A clamp lever rocks on this bracket, which is raised on a fixture's body for thick pins. Sizes are from the pivot axis; depths from the body's channel floor.
- Channel: upright, 4.75 mm left to 15.25 mm right. A T-slot with a 6 mm neck, 9 mm right, holds an M5 nut.
- At its lowest the bracket rests on the body's top, 3.2 mm below the pivot.
- Lever: 7.8 mm thick, centred 9.1 mm out, on a 6 mm pin. Closed, its lug stops against an upright face 2 mm right, 9 to 12 mm below, true within 0.03 mm. Open, its heel stops 15 mm right, 9 to 16 mm below.
- Spring: 7.6 mm wide, 8.5 mm right, set from below by an M10 x 8 screw. Its top drops to 1.3 mm above the pivot; it is solid at 17 mm.
- The clamped pin pushes up with 27 N, 29.5 mm left.
- Grit, mist.
- 600 yearly.

Pivot, spring and both lever stops have to keep their places to each other, so one block of C45 is milled to hold them all.

The lever runs in a 7.9 mm fork. The front cheek is the thicker, 7.45 mm, to grip a pressed pivot pin. A cutter fed in from the left deepens the fork into a round-bottomed recess, and the recess's flat end is the lug's stop. The block's right face stops the heel.

The M10 thread is only 10.5 mm deep. The screw can then rise no higher than 18.2 mm below the pivot, which leaves the spring 18.2 + 1.3 = 19.5 mm, so it cannot go solid.

The clamp tries to turn the bracket with 27 N × 38.5 mm = 1,040 N mm about the slot. A tongue 5.96 mm wide in the 6 mm neck keeps it upright. A 3 mm ledge rests on the body's top. The clamping screw passes through a 3 mm tab below the block, where a key reaches it from the front.

The model, in build123d:

```python
"""Bracket. y = 0 is the face that slides on the body."""

from math import sqrt
from build123d import *

EDGE, BREAK = 0.5, 0.3  # chamfers on the block's edges and at the pivot hole's mouth
PLAY = 0.04
LOW = (Align.CENTER, Align.CENTER, Align.MIN)
BASE_H = 19
BODY_H = 79.5
CHANNEL_Y = 4.5
T_X = 38.5
T_NECK = 6
ROLLER_D = 22.4
ROLLER_X = 11.25
ROLLER_UP = 69
ROLLER_Z = BASE_H + ROLLER_UP
WORK_D = 3.5
WORK_Z = ROLLER_Z + sqrt(((ROLLER_D + WORK_D) / 2) ** 2 - ROLLER_X**2)
IDLER_D = 13
IDLER_Z = WORK_Z + (WORK_D + IDLER_D) / 2
PIVOT_D = 6
PIVOT_X = 29.5
NOSE_UP = 1
PIVOT_Z = IDLER_Z - NOSE_UP
LEVER_T, LEVER_Y = 7.8, -4.6
LUG_X = 2
SPRING_X = 8.5
BRACKET_X0, BRACKET_X1, BRACKET_TOP, BRACKET_BOTTOM, BRACKET_L = -4.5, 15, 4.8, -28.7, 20.5
FORK_W, FORK_FLOOR, LUG_FLOOR = LEVER_T + 0.1, -9, -12.5
TAB_X, TAB_Z, TAB_T = T_X - PIVOT_X, -38.7, 3
TAB_R = BRACKET_X1 - TAB_X
TONGUE_H, TONGUE_FOOT, TONGUE_TOP = 3, TAB_Z + 5.05, -11.5  # guides the bracket in the T-slot and keeps its nut square
LEDGE_X, LEDGE_Z = TAB_X - (T_NECK - PLAY) / 2, BASE_H + BODY_H - PIVOT_Z  # rests on the body at the lowest setting
FORK_Y = LEVER_Y - CHANNEL_Y
POCKET_D = 8.5
PRESSURE_D = 10
PRESSURE_TAP = 10.5


def bore(at, way, d, depth):
    with Locations(Plane(at, z_dir=way)):
        Cylinder(d / 2, depth, align=LOW, mode=Mode.SUBTRACT)


def bracket_outline():
    with BuildSketch() as outline:
        Polygon((BRACKET_X0, BRACKET_BOTTOM), (TAB_X - TAB_R, BRACKET_BOTTOM), (TAB_X - TAB_R, TAB_Z), (BRACKET_X1, TAB_Z),
                (BRACKET_X1, BRACKET_TOP), (BRACKET_X0, BRACKET_TOP), align=None)
        chamfer(outline.vertices().group_by(Axis.Y)[-1], EDGE)
        fillet(outline.vertices().group_by(Axis.Y)[1].sort_by(Axis.X)[-1], 6.5)
        with Locations((TAB_X, TAB_Z)):
            Circle(TAB_R)
    return outline.sketch


width = BRACKET_X1 - BRACKET_X0
with BuildPart() as bracket:
    extrude(Plane.XZ * bracket_outline(), BRACKET_L, dir=(0, -1, 0))
    with Locations((0, -TAB_T, BRACKET_BOTTOM)):
        Box(2 * width, BRACKET_L, width, align=(Align.CENTER, Align.MAX, Align.MAX), mode=Mode.SUBTRACT)
    chamfer(bracket.edges().filter_by(Axis.Z).group_by(Axis.Y)[0], EDGE)
    with BuildSketch(Plane.XZ):
        add(bracket_outline())
        with Locations((LEDGE_X, LEDGE_Z)):
            Rectangle(width, width, align=Align.MIN, mode=Mode.INTERSECT)
    extrude(amount=-TONGUE_H)
    with Locations((TAB_X, TONGUE_H / 2, TONGUE_FOOT)):
        Box(T_NECK - PLAY, TONGUE_H, TONGUE_TOP - TONGUE_FOOT, align=LOW)
    with Locations((0, FORK_Y, FORK_FLOOR)):
        Box(2 * width, FORK_W, width * 2, align=LOW, mode=Mode.SUBTRACT)
    with BuildSketch(Plane.YZ.offset(LUG_X)):
        SlotCenterPoint((FORK_Y, FORK_FLOOR), (FORK_Y, LUG_FLOOR), FORK_W)
    extrude(amount=-width, mode=Mode.SUBTRACT)
    with Locations(Plane.XZ.offset(BRACKET_L)):
        CounterSinkHole(PIVOT_D / 2, PIVOT_D / 2 + BREAK, BRACKET_L, 90)
    bore((TAB_X, 0, TAB_Z), (0, -1, 0), 5.5, TAB_T)
    bore((SPRING_X, FORK_Y, BRACKET_BOTTOM), (0, 0, 1), POCKET_D, FORK_FLOOR - BRACKET_BOTTOM + 1)
    bore((SPRING_X, FORK_Y, BRACKET_BOTTOM), (0, 0, 1), PRESSURE_D, PRESSURE_TAP)

result = bracket.part
```
